An air heater's tube slides over a plug and must be gripped there, yet come off with a hand tool for service. Design the part that squeezes it.

From the tube's axis and its end:
- Tube: stainless, 48 outside, 46 bore. A slit 1.5 wide and 40 long in its underside lets it close.
- Plug inside: 45.8 diameter, over the last 6 mm.
- A sheet guard round the tube ends 8 mm from the tube's end.
- Straight above, a hot jacket crosses 38 from the axis. The sides are free, and the tool comes in from the side.

The tube reaches about 350 °C and cools again several times a day. The grip has to steady a heater and blower of about 1 kg. Number a year: 3,000.

Closing the tube from 46 to 45.8 mm takes up only 0.6 mm of circumference, so a plain strap with one M3 screw is enough. I cut it from stainless 304, 1.2 mm thick, and bend it. It expands with the tube, so it keeps its grip when hot.

The strap is 6 mm wide and sits on the last 6 mm of the tube, where the plug backs it, and 2 clear of the guard. It wraps about 330° and turns into two lugs on top, opposite the slit, so that it pulls the slit shut evenly from both sides. The lugs stand 5.6 mm apart, far more than the screw ever has to draw in.

The screw crosses 30 mm above the axis, where a key reaches it from the side. The lugs end at 33, clear of the jacket, with rounded corners.

The part in CadQuery (millimetres):

```python
"""Tube clamp. The tube's axis is z, with the tube's end at z = 6, and up is +x."""

import math
import cadquery as cq

HEATER_D = 48
CLAMP_W, CLAMP_T, CLAMP_SCREW_UP, CLAMP_LUGS, CLAMP_FLAT = 6, 1.2, 30, 8, 1.5


def polar(radius, angle, about=(0, 0)):
    return about[0] + radius * math.cos(math.radians(angle)), about[1] + radius * math.sin(math.radians(angle))


def clamp_knee():
    """The angle at which the strap leaves the tube, and the centre of the bend into its lug."""
    r = HEATER_D / 2 + 2 * CLAMP_T
    reach = math.hypot(r, CLAMP_FLAT)
    toward = math.degrees(math.asin((CLAMP_LUGS / 2 + CLAMP_T) / reach))
    return toward + math.degrees(math.atan2(CLAMP_FLAT, r)), polar(reach, toward)


angle, knee = clamp_knee()
tip = CLAMP_SCREW_UP + CLAMP_W / 2
inner, outer = HEATER_D / 2, HEATER_D / 2 + CLAMP_T
ring_mid, bend_mid = 90 + angle / 2, 225 + angle / 2

# One half of the strap with its lug, then the other
clamp = (
    cq.Workplane("XY")
    .moveTo(-inner, 0)
    .threePointArc(polar(inner, ring_mid), polar(inner, angle))
    .lineTo(*polar(2 * CLAMP_T, 180 + angle, knee))
    .threePointArc(polar(2 * CLAMP_T, bend_mid, knee), polar(2 * CLAMP_T, 270, knee))
    .lineTo(tip, CLAMP_LUGS / 2 - CLAMP_T)
    .lineTo(tip, CLAMP_LUGS / 2)
    .lineTo(*polar(CLAMP_T, 270, knee))
    .threePointArc(polar(CLAMP_T, bend_mid, knee), polar(CLAMP_T, 180 + angle, knee))
    .lineTo(*polar(outer, angle))
    .threePointArc(polar(outer, ring_mid), (-outer, 0))
    .close()
    .extrude(CLAMP_W)
    .mirror("XZ", union=True)
)
clamp = clamp.faces(">X").edges("|Y").fillet(CLAMP_W / 3)

# Screw hole through both lugs
screw = (
    cq.Workplane("XZ", origin=(CLAMP_SCREW_UP, 0, CLAMP_W / 2))
    .circle(3.2 / 2)
    .extrude(CLAMP_LUGS, both=True)
)

result = clamp.cut(screw)
```
